An open-frame mains supply stands on a steel floor beside a low-voltage circuit board. This part keeps live parts away from both. Datum: the supply's centre, on the floor; x right, y rearward, z up.

- The supply's board covers x ±25.4 and y ±50.8, with its underside at z = 6.8. Its parts reach z = 34.4.
- It stands on four posts 4.2 across, at x ±22.2 and y ±47.6.
- The low-voltage board's edge is at x = −38.3, from z = 14.8 to 17.8.
- Two 12 V leads cross toward that board at y 50 to 54 and z = 34.
- An insulated lid lies at z = 40.3.
- Free floor: x −34 to +40, y −63 to +100.
- Mains up to 240 V; flame-retardant; air up to about 55 °C.
- 20,000 a year.

Two faces need cover, the floor and the left side, and one folded film does both. I use 0.5 mm flame-retardant polycarbonate, cut on a steel-rule die and folded hot to an inside radius of 1. It is glued to the floor.

The floor part runs to x ±32 and y ±56, so it stands more than 5 mm past the supply's board on every side. Holes of 5 mm clear the four posts by 0.4.

The wall stands at x = −32, between the supply's edge and the low-voltage board. It rises to z = 37, above the supply's tallest parts and 3.3 short of the lid's film.

The 12 V leads have to pass it. A notch 22 long and 15 deep in the top rear corner lets them through, at the supply's output end, and the wall keeps its full height over the rest of its length.

The part in CadQuery (millimetres):

```python
"""Supply insulator."""

import cadquery as cq

FILM_T = 0.5
FILM_R = 1
PSU_HOLES = (44.45, 95.25)
INSULATOR_L, INSULATOR_HOLE, INSULATOR_NOTCH = 112, 5, (22, 15)  # the 12 V leads pass the notch
INSULATOR_PATH = [(32, FILM_T / 2), (-32, FILM_T / 2), (-32, 37)]

end_x = INSULATOR_PATH[0][0]
wall_x, top_z = INSULATOR_PATH[-1]
outer_x, inner_x = wall_x - FILM_T / 2, wall_x + FILM_T / 2

film = (
    cq.Workplane("XZ")
    .polyline([
        (end_x, 0),
        (outer_x, 0),
        (outer_x, top_z),
        (inner_x, top_z),
        (inner_x, FILM_T),
        (end_x, FILM_T),
    ])
    .close()
    .extrude(INSULATOR_L / 2, both=True)
    .edges(cq.selectors.NearestToPointSelector((inner_x, 0, FILM_T)))
    .fillet(FILM_R)
    .edges("<X and <Z")
    .fillet(FILM_R + FILM_T)
)

holes = cq.Workplane("XY").rarray(*PSU_HOLES, 2, 2).circle(INSULATOR_HOLE / 2).extrude(FILM_T)
notch = (
    cq.Workplane("XY")
    .box(2 * FILM_T, *INSULATOR_NOTCH)
    .translate((wall_x, (INSULATOR_L - INSULATOR_NOTCH[0]) / 2, top_z - INSULATOR_NOTCH[1] / 2))
)

result = film.cut(holes).cut(notch)
```
